- Seals the air joint between a robot vacuum's body and its removable dust bin.
- Datum: the centre of the air port, which is 55 mm wide and 21 mm high in both walls.
- The bin slides straight toward the body's wall. At home the seat on the bin is 2.75 mm from that wall. Both faces lean by the same 0.6°.
- The seat is a flat recess of 69.4 x 35.4 mm with 7.2 mm corners, centred on the port. The body's wall ends 7 mm above the port.
- The bin can sit 0.3 mm off to either side.
- A thumb latch keeps the bin home, so the seal may push back with 10 N at most.
- Pressure difference 2,200 Pa; dusty air. The bin comes out after most runs.
- 100,000 a year.

The joint closes face to face, so a flat frame that is simply squeezed will do, with no lip to fold over as the bin slides in. It is cut from soft PU foam sheet on a steel-rule die, which needs no mould.

- Thickness 4 mm. In the 2.75 mm gap it is squeezed by 31%, enough to follow uneven mouldings.
- The frame is 7 mm wide, as the body's wall ends 7 mm above the port. That also swallows the bin's 0.3 mm of side play.
- Push-back: 1,220 mm² at about 5 kPa is 6 N, within the latch's 10 N.
- The hole equals the port, 55 x 21 mm with 2 mm corners, so no foam stands in the air stream.
- Outside it measures 69 x 35 mm, with 7 mm corners, which leaves 0.2 mm all round in the recess.
- The recess doesn't grip it, so the foam sheet is bought with adhesive on one face, and the frame is stuck to the bin's seat. Otherwise it would drop out when the bin is taken out.

Suction draws the bin toward the wall and so helps the seal.

The model, in build123d:

```python
"""Door gasket, lying flat. y is the height above the floor under the robot, so the port's centre is at x = 0, y = 44.5."""

from build123d import *

DRAFT = 0.6
PORT_X, PORT_LOW, PORT_HIGH = 27.5, 34, 55  # air passage into the bin
DOOR_GASKET_T = 4
DOOR_GASKET_W = 7


def outline(points):
    """A closed outline; a third number rounds that corner."""
    with BuildSketch() as sketch:
        Polygon(*[p[:2] for p in points], align=None)
        for x, y, *radius in points:
            if radius and radius[0]:
                fillet(sketch.vertices().sort_by_distance((x, y, 0))[0], radius[0])
    return sketch.sketch


def rect(x0, x1, y0, y1, r=0):
    return outline([(x0, y0, r), (x1, y0, r), (x1, y1, r), (x0, y1, r)])


def drafted(sketch, z0, z1, draft=DRAFT):
    """The sketch laid at z0 and extruded to z1, narrowing by the draft."""
    solid = Solid.extrude(sketch.face(), (0, 0, abs(z1 - z0)))
    if draft:
        solid = solid.draft(solid.faces().sort_by(Axis.Z)[1:-1], Plane.XY, draft)
    return Pos(0, 0, z0) * (solid if z1 > z0 else solid.mirror(Plane.XY))


def straight(sketch, z0, z1):
    return drafted(sketch, z0, z1, 0)


def cut(solids):
    add(solids, mode=Mode.SUBTRACT)


PORT = (-PORT_X, PORT_X, PORT_LOW, PORT_HIGH, 2)
DOOR_GASKET = (-PORT_X - DOOR_GASKET_W, PORT_X + DOOR_GASKET_W, PORT_LOW - DOOR_GASKET_W, PORT_HIGH + DOOR_GASKET_W, DOOR_GASKET_W)

with BuildPart() as gasket:
    extrude(rect(*DOOR_GASKET), amount=DOOR_GASKET_T)
    cut(straight(rect(*PORT), 0, DOOR_GASKET_T))

result = gasket.part
```
